The last gear of a toy dog's leg drive must let go when a child forces the leg, and take hold again by itself. It turns the leg through an elastic ring that lies inside it. Heights are from the gearbox's seam.

- Sleeve on the leg's shaft, acetal: 8.7 mm across at -4.7, tapering to 8.57 at 2.9. The gear turns on it only while slipping.
- Elastic ring, acetal: from -11.8 to -6.0, outer radius 10.6. Two opposite lobes reach radius 11.8, with crests 1 mm wide and flanks at 40 degrees.
- Driving pinion: module 0.8, 12 teeth, shift +0.3, 16 mm away, from -4.2 to 3.5.
- Beside the pinion's axis a post limits the gear to radius 13.8 below -4.4. The case floor is at -12.1, the lid's bearing at 3.1.
- Slip at about 0.8 N m, above the motor's 0.7.
- Yearly need: 200,000.

I make gear and clutch drum as one nylon moulding. The teeth number 28 and are 7.6 mm wide. At 0.8 N m they carry 0.8 / 11.2 mm = 71 N; over 7.1 mm of common face, with a form factor of 0.39, that is 32 MPa.

Below a 1.2 mm web hangs the drum, 11.3 mm inside and 13.2 outside in radius, which passes the post with 0.6 mm to spare. Twelve notches take the lobes, so the leg re-engages every 30 degrees. Each lobe bites 0.5 mm past the drum's bore. The notches go 0.2 mm deeper than the crests, so the ring rests unstressed and doesn't creep.

The bore tapers with the sleeve and has 0.12 mm of play. A ring-shaped hollow in the top keeps the thick middle from sinking. Nylon swells with moisture and that shifts the slip torque, so the gears are conditioned before assembly.

CAD program (CadQuery, mm):

```python
"""Output gear."""

import math
import cadquery as cq

PIN_DRAFT = 0.55
PLAY = 0.1
RUN, LEAD = 0.12, 0.3  # play across a greased journal; the chamfer at a bore's mouth
STAGES = ((0.8, 12, 28, -25), (0.7, 10, 26, 87), (0.6, 10, 28, 34))
SHIFT = 0.3
BACKLASH = 0.14
SLEEVE = 8.8
OUTPUT_GEAR = (-11.7, -5.9, -4.7, 2.9)
DRUM = (11.3, 13.2)
CLUTCH_RING = (9.1, 10.6)
CLUTCH_NOTCHES = 12
CLUTCH_BITE, CLUTCH_FLANK, CLUTCH_CREST = 0.5, 40, 1  # about 30 N lifts a lobe over a crest once the nylon drum has swollen in room air: the clutch slips at 0.8 N m


def tan(degrees):
    return math.tan(math.radians(degrees))


def polar(radius, degrees):
    return (radius * math.cos(math.radians(degrees)), radius * math.sin(math.radians(degrees)))


def mirrored(points):
    """A half outline followed by its mirror image across the first axis."""
    return (*points, *((a, -b) for a, b in points[::-1] if b))


def peg(at, z0, z1, d, draft):
    """A round post, d across at z0, that widens by the draft toward z1."""
    high = abs(z1 - z0)
    return cq.Solid.makeCone(d / 2, d / 2 + high * tan(draft), high, cq.Vector(*at, z0), cq.Vector(0, 0, z1 - z0))


def turned(points):
    """A solid of revolution about Z, from (radius, z) points."""
    return cq.Workplane("XZ").polyline(points).close().revolve(360, (0, 0, 0), (0, 1, 0))


def lead_in(at, mouth, inward, d, deep=LEAD):
    """The chamfer at the mouth of a bore."""
    return peg(at, mouth + inward * (deep + 0.2), mouth - inward * 0.1, d - 0.4, 45)


def toothed(module, count, shift, z0, z1):
    """An involute spur gear, 20 degrees, with a tooth on X. Its roots are rounded, the wheels' fully."""
    pitch, pressure = module * count / 2, math.radians(20)
    base, root, tip = pitch * math.cos(pressure), pitch + module * (shift - 1.25), pitch + module * (shift + (1 if shift < 0 else 0.95))
    involute = lambda a: math.tan(a) - a
    thick = module * (math.pi / 2 + 2 * shift * math.tan(pressure) - BACKLASH * (0.5 if shift else 1))
    half = lambda r: math.degrees(thick / (2 * pitch) + involute(pressure) - involute(math.acos(min(base / r, 1))))
    foot = base if shift < 0 else root + module * (0.4 if shift else 0.25)
    middle = (base + tip) / 2
    outline = cq.Workplane("XY", origin=(0, 0, z0)).moveTo(*polar(foot, -half(base)))
    for k in range(count):
        a, b = 360 * k / count, 360 * (k + 1) / count
        if foot < base:
            outline = outline.lineTo(*polar(base, a - half(base)))
        outline = (
            outline.threePointArc(polar(middle, a - half(middle)), polar(tip, a - half(tip)))
            .lineTo(*polar(tip, a + half(tip)))
            .threePointArc(polar(middle, a + half(middle)), polar(base, a + half(base)))
        )
        if foot < base:
            outline = outline.lineTo(*polar(foot, a + half(base)))
        outline = outline.threePointArc(polar(root, (a + b) / 2), polar(foot, b - half(base)))
    return outline.close().extrude(z1 - z0)


CLUTCH_FACES = (OUTPUT_GEAR[0] - PLAY, OUTPUT_GEAR[1] - PLAY)
CLUTCH_MIDDLE = sum(CLUTCH_FACES) / 2


def lobe(ring, crest, flank, wide, beyond):
    """The outline of a lobe on X; carried on beyond its crest, that of a notch."""
    return mirrored([(x, (x - crest) / tan(flank) - wide / 2) for x in (ring - 0.4, crest + beyond)])


def leg_lobe(beyond=0.0):
    return lobe(CLUTCH_RING[1], DRUM[0] + CLUTCH_BITE, CLUTCH_FLANK, CLUTCH_CREST, beyond)


def sleeve(z):
    """The diameter of the clutch's sleeve, which tapers both ways from its ring."""
    return SLEEVE - 2 * abs(z - CLUTCH_MIDDLE) * tan(PIN_DRAFT)


low, web, step, high = OUTPUT_GEAR
gear = (
    turned([(0, web), (DRUM[0], web), (DRUM[0], low), (DRUM[1], low), (DRUM[1] - 0.1, step), (0, step)])
    .union(toothed(STAGES[0][0], STAGES[0][2], -SHIFT, step, high))
    .cut(cq.Workplane(obj=peg((0, 0), high, low, sleeve(high) + RUN, PIN_DRAFT)))
    .cut(cq.Workplane(obj=lead_in((0, 0), web, 1, sleeve(web) + RUN)))
    .cut(turned([(5.9, step), (8, step), (8.1, high + 1), (5.8, high + 1)]))
)

notch = cq.Workplane("XY", origin=(0, 0, low)).polyline(leg_lobe(2 * PLAY)).close().extrude(web - low)
for k in range(CLUTCH_NOTCHES):
    gear = gear.cut(notch.rotate((0, 0, 0), (0, 0, 1), 360 * k / CLUTCH_NOTCHES))

result = gear
```
